We need a liner for the rear bearing seat of a servo motor. The bracket is die-cast aluminium, with a seat 58 H7 across and 19.5 mm deep in a hub 66 mm outside. The bearing is 52 x 15 mm and starts 3.5 mm from the seat's floor. A wave washer in that gap pushes it with 100 N, and it must slide as the shaft grows.

The bracket runs at up to 110 °C and can be heated to 150 °C for assembly. The liner must never turn or creep in the seat, and the bearing must stay well centred, hot or cold. We build 2,000 motors a year.

Aluminium outgrows steel by about 58 x 9.5e-6 x 90 = 0.05 mm between 20 and 110 °C. The grip has to outlast that, so the outside is 58.12 mm, a v6 fit. The loosest pair starts at 0.07 mm and keeps 0.02 mm hot. At 150 °C the seat opens by about 0.16 mm, and the bracket drops over the cold sleeve.

C45 steel grows with the bearing and gives it a harder surface to slide on than the casting. The bore is ground to 52.05 mm. I expect it to close by about 0.03 mm when shrunk in, which leaves 0.02 mm for the bearing to float.

The sleeve is 19.5 mm long and fills the seat, so washer and bearing both run inside it. It is turned from tube, which leaves little to remove from a 3 mm wall, then ground inside and out. Chamfers of 0.5 mm inside and 0.6 mm outside lead the parts in.

The model, in OpenSCAD:

```openscad
// Bearing sleeve. The bore closes by 0.03 when it is shrunk in, and the bearing floats in it.

$fn = 180;

// the bearing sleeve, H7/v6: the bracket goes on at 150 C, and still grips it at 110 C
SHRINK_FIT = 0.12;
SLEEVE_PLAY = 0.05;
B6205 = [25, 52, 15];
BRACKET_T = 11;
BRACKET_WEB = 4.5;
BRACKET_HUB_L = 13;
SLEEVE_D = 58;
SLEEVE_L = BRACKET_HUB_L + BRACKET_T - BRACKET_WEB;

// The half section of a sleeve, with chamfers inner at the bore and outer at the outside.
module sleeve_section(bore, outside, length, inner = 0, outer = 0) {
    polygon([
        [bore / 2 + inner, 0],
        [outside / 2 - outer, 0],
        [outside / 2, outer],
        [outside / 2, length - outer],
        [outside / 2 - outer, length],
        [bore / 2 + inner, length],
        [bore / 2, length - inner],
        [bore / 2, inner]
    ]);
}

module sleeve() {
    rotate_extrude()
        sleeve_section(B6205[1] + SLEEVE_PLAY, SLEEVE_D + SHRINK_FIT, SLEEVE_L, 0.5, 0.6);
}

sleeve();
```
